The rear end of a sliding hollow beam has to be closed against spray, and the ends of its guide rails and rack covered. From the beam's middle, seen from the front: the beam is 170 wide and 280 high, with M12 threads 30 mm deep at x -65, 0 and 65, on both z 120 and z -120. Rails and rack stand out on the left to x -112, and the rails end 10 mm before the beam does.

The end travels 1,400 mm with the beam. It passes under a deck at z 155 and beside a switch at x -118, and cables run below at z -190. It carries no working load. One per machine, 30 machines a year.

The plate follows the beam's outline with 2 mm to spare, and on the left it reaches x -114 to cover the rails and rack. That leaves 4 mm to the switch. Its top at z 142 passes 13 mm under the deck. A tongue with sloping sides hangs down to z -185, 5 mm above the cables.

It is milled from 15 mm aluminium plate, with rounded corners. Six 13.5 mm holes match the beam's threads; M12 x 40 screws then reach 25 mm into the beam. With no threads or fits of its own, the plate is powder-coated all over.

The model, in build123d:

```python
"""End plate."""

from build123d import *

def grid(xs, ys):
    return [(x, y) for x in xs for y in ys]


def both(half, middle=0):
    return (middle - half, middle + half)


CLEAR = {4: 4.5, 5: 5.5, 6: 6.6, 8: 9, 10: 11, 12: 13.5}
BEAM_PORTS = grid((-65, 0, 65), both(120))
END_T, END_OUTLINE = 15, [(-114, 142), (-114, -142), (-75, -142), (-50, -185), (20, -185), (45, -142), (87, -142), (87, 142)]
WAYS = {"+x": (1, 0, 0), "-x": (-1, 0, 0), "+y": (0, 1, 0), "-y": (0, -1, 0), "+z": (0, 0, 1), "-z": (0, 0, -1)}
DOWN = (Align.CENTER, Align.CENTER, Align.MAX)


def seats(way, level, points):
    """Places on the face that lies at level and looks along way; the z of each points out of that face."""
    k = "xyz".index(way[1])
    return [Plane((*p[:k], level, *p[k:]), z_dir=WAYS[way]).location for p in points]


def bore(places, d, depth):
    with Locations(*places):
        Cylinder(d / 2, depth, align=DOWN, mode=Mode.SUBTRACT)


def outline(plane, corners, radii=None):
    """A sketch through corners; radii maps a corner's number to its radius."""
    with BuildSketch(plane) as sketch:
        area = sum(a[0] * b[1] - a[1] * b[0] for a, b in zip(corners, corners[1:] + corners[:1]))
        Polygon(*(corners if area > 0 else corners[::-1]), align=None)
        for k, radius in (radii or {}).items():
            fillet(sketch.vertices().sort_by_distance((*corners[k], 0))[0], radius)
    return sketch.sketch


with BuildPart() as plate:
    extrude(outline(Plane.XZ, END_OUTLINE, {0: 5, 1: 5, 2: 12, 3: 8, 4: 8, 5: 12, 6: 8, 7: 8}), -END_T)
    bore(seats("+y", END_T, BEAM_PORTS), CLEAR[12], END_T)

result = plate.part
```
